- Closes the rear of a fibre-optic ferrule while liquid epoxy is poured in ahead of it and cured with heat; afterwards it supports the fibres where they leave.
- Datum: ferrule's rear face, z = 0, cable toward +z.
- Ferrule pocket: 3.5 x 1.3 mm, from z = -3.0 to 0, with a 0.1 mm chamfer at its mouth.
- Fibre ribbon: 3.0 x 0.25 mm, straight through the middle; it must not be pinched or scratched.
- Spacer behind the ferrule: a room 3.7 x 1.5 mm, from z = 0 to 2.4.
- It is pushed in by hand, so some of it must remain to hold.
- No working load. 400,000 a year.

Sealing a 3.5 x 1.3 mm pocket without forcing the ferrule calls for a soft part with a slight squeeze. Silicone suits: it withstands the cure, and epoxy hardly sticks to it.

The block is 3.55 x 1.35 mm, 0.05 mm over the pocket each way. Chamfers of 0.2 mm on the long front edges lead it in. It fills the 3.0 mm depth and stands out another 1.5 mm as a grip, which leaves 0.9 mm free in the spacer's room.

The ribbon passes through a 3.1 x 0.3 mm slit, 0.05 mm clear at each edge and 0.025 mm above and below. That is loose enough to slide on and narrow enough to hold back the resin. The part is moulded round a blade that forms the slit. Only 0.225 mm of rubber remains at the slit's ends, so it should be pushed in by its broad faces.

The part in OpenSCAD (millimetres):

```openscad
// Ferrule boot. Dams the epoxy, and stands out behind the ferrule as a grip and a support for the ribbon.
//
// Here the ferrule's rear face is at z = 7.0, not 0; the pocket runs from z = 4.0 to 7.0.

$fn = 96;

WINDOW_END = 4.0;
POCKET_W = 3.5;
POCKET_H = 1.3;
DAM_SQUEEZE = 0.05;
DAM_END = 8.5;
DAM_LEAD_IN = 0.2;
SLIT_W = 3.1;
SLIT_H = 0.3;

eps = 0.01;

// Side profile, y across and z up, with the lead-in on the two long bottom edges.
module dam_profile() {
    h = (POCKET_H + DAM_SQUEEZE) / 2;
    polygon([
        [-h + DAM_LEAD_IN, WINDOW_END],
        [h - DAM_LEAD_IN, WINDOW_END],
        [h, WINDOW_END + DAM_LEAD_IN],
        [h, DAM_END],
        [-h, DAM_END],
        [-h, WINDOW_END + DAM_LEAD_IN]
    ]);
}

module boot() {
    difference() {
        rotate([90, 0, 90])
            linear_extrude(height = POCKET_W + DAM_SQUEEZE, center = true)
                dam_profile();

        translate([-SLIT_W / 2, -SLIT_H / 2, WINDOW_END - eps])
            cube([SLIT_W, SLIT_H, DAM_END - WINDOW_END + 2 * eps]);
    }
}

boot();
```
